- Rear support in a wooden cradle for a drum clock. It carries the drum, locates its feet and stops it from rolling.
- Datum: the cradle's middle (x), its front face (y, running back) and the table (z).
- Drum: 110 mm across, axis at z = 106, ending at y = 69.8. Behind that a rim widens to 116 mm.
- Feet: two 9 mm balls at x = ±37.2, y = 58, lowest point z = 44. Their stems slant inward up to the drum and are 10.4 mm across there.
- Cradle sides: inner faces 136 mm apart, with grooves 5 mm deep. The bottom board's top is at z = 9, and the sides end at z = 96.
- A key lies in front, up to y = 47.5. The back board begins at y = 80.
- Load: about 15 N. The clock may be set down 5 mm too far forward.
- 400 a year, indoors.

The feet need pockets, and the pockets set the thickness. Each is 14 mm wide at the mouth, with 3 mm of oak in front and 5 mm behind, which makes a 22 mm board. It is routed, glued into the side grooves at 146 mm long, then stained and varnished.

The hollow has a 56 mm radius, 1 mm more than the drum, so the drum settles on its lowest line. A 3 mm bevel at the rear edge leads the rim in.

When the clock comes down 5 mm too far forward, the middle of each ball is still 2 mm inside the mouth, so a guiding hand lets it slide in. Lowered freely it may catch on the edge, which is a weakness. Below the mouth a 30° funnel narrows the pocket to 12 mm, and the ball then has 1.5 mm each way. The floor is at z = 43, 1 mm under the feet, so the drum carries the weight. The pockets are 22 mm long across the cradle, which allows only a few degrees of roll.

CAD program (OpenSCAD, mm):

```openscad
// Cradle support. The rear face is z = 0 and y is the height above the table; names in _Y and _Z keep the cradle's axes.

$fn = 96;
eps = 0.01;

DRUM_R = 55;
BEZEL_R = 62;
BOX_W = 156;
BOX_H = 96;
SEAT_R = DRUM_R + 1;
SEAT_Z = 107;
SEAT_FN = 288;
BEVEL_ANGLE = 30;
SUPPORT_Y = 48;
SUPPORT_T = 22;
SIDE_T = 10;
HOUSING = 5;
BOTTOM_Z = 5;
BOTTOM_T = 4;
POCKET_X = [24, 46];
POCKET_Y = 58;
POCKET_W = 14;
THROAT_W = 12;
FUNNEL_Z = 55;
POCKET_Z = SEAT_Z - BEZEL_R - 2;  // a funnel leads each foot to its place
RIM_BEVEL = 3;  // behind the support, it leads the rear rim in

INNER_W = BOX_W - 2 * SIDE_T;
HOUSED_W = INNER_W + 2 * HOUSING;

pocket_l = POCKET_X[1] - POCKET_X[0];
funnel_h = (POCKET_W - THROAT_W) / 2 / tan(BEVEL_ANGLE);

// The face of a board that is hollowed for the drum.
module seat_board(width, bottom) {
    difference() {
        translate([-width / 2, bottom])
            square([width, BOX_H - bottom]);
        translate([0, SEAT_Z])
            circle(r = SEAT_R, $fn = SEAT_FN);
    }
}

module rim_bevel() {
    translate([0, SEAT_Z, -RIM_BEVEL - eps])
        cylinder(h = RIM_BEVEL + 2 * eps, r1 = SEAT_R - eps, r2 = SEAT_R + RIM_BEVEL + eps, $fn = SEAT_FN);
}

// Stretches a round tool to the length of a pocket.
module slot() {
    hull()
        for (end = [-1, 1])
            translate([end * (pocket_l - POCKET_W) / 2, 0, 0])
                children();
}

// The mouth of the funnel is at z = 0 and the foot enters towards +z.
module foot_pocket() {
    slot() {
        translate([0, 0, -BOX_H])
            cylinder(h = BOX_H, d = POCKET_W);
        cylinder(h = funnel_h + eps, d1 = POCKET_W, d2 = THROAT_W - 2 * eps * tan(BEVEL_ANGLE));
    }
    slot()
        cylinder(h = FUNNEL_Z - POCKET_Z, d = THROAT_W);
}

module support() {
    difference() {
        translate([0, 0, -SUPPORT_T])
            linear_extrude(height = SUPPORT_T)
                seat_board(HOUSED_W, BOTTOM_Z + BOTTOM_T);

        rim_bevel();

        // pockets for the feet
        for (side = [-1, 1])
            translate([side * (POCKET_X[0] + POCKET_X[1]) / 2, FUNNEL_Z, POCKET_Y - SUPPORT_Y - SUPPORT_T])
                rotate([90, 0, 0])
                    foot_pocket();
    }
}

support();
```
